- Locates an upper screw feeder on the link plate that carries it. Two screws nearby clamp the plates together.
- Neighbours: two aluminium plates, each 15 mm thick, face to face, with 12 mm bores in line.
- The outer plate's front is flat and free around the bore, and may take one small tapped hole. Nothing may project behind the inner plate.
- Load: 60 N of weight and up to 85 N from the rocking hopper. Assume that this part takes all of it, across the joint.
- The rocking must not walk it out over years of use, yet a fitter must get it out from the front.
- 60 a year.

Across the joint the pin sees at most 145 N / 113 mm² = 1.3 MPa, so fit and retention decide its shape. It is turned from 11SMnPb30 and zinc plated.

The shank is 11.97 mm in diameter, a close sliding fit in the 12 mm bores. It is 30 mm long, flush with the back of the inner plate, and its last millimetre tapers to 10 mm to find the second bore.

A press fit would hold it, but would be hard to draw from the front. Instead a head 25 mm across and 4 mm thick lies on the outer plate, with a 3.4 mm hole 9 mm off centre for one M3 keeper screw. The screw's 5.5 mm head reaches out to 11.75 mm, so it still sits on the flat of the pin's head. The keeper stops the pin both from turning and from creeping out.

The model, in FreeCAD:

```python
"""Head pin."""

import FreeCAD as App
import Part
from FreeCAD import Vector

Z = Vector(0, 0, 1)
CLEAR = {3: 3.4, 4: 4.5, 5: 5.5, 6: 6.6, 8: 9}
CHEEK_T = 15
KEEPER = 8


def turned(points):
    """A profile of (diameter, z), revolved about z."""
    corners = [Vector(d / 2, 0, z) for d, z in points]
    profile = Part.Face(Part.makePolygon(corners + corners[:1]))
    return profile.revolve(Vector(0, 0, 0), Z, 360)


def make_head_pin():
    pin = turned([(0, 4), (24, 4), (25, 3.5), (25, 0), (11.97, 0), (11.97, 1 - 2 * CHEEK_T), (10, -2 * CHEEK_T), (0, -2 * CHEEK_T)])
    hole = Part.makeCylinder(CLEAR[3] / 2, 4, Vector(KEEPER + 1, 0, 4), Vector(0, 0, -1))
    return pin.cut(hole)


result = make_head_pin()
Part.show(result)
```
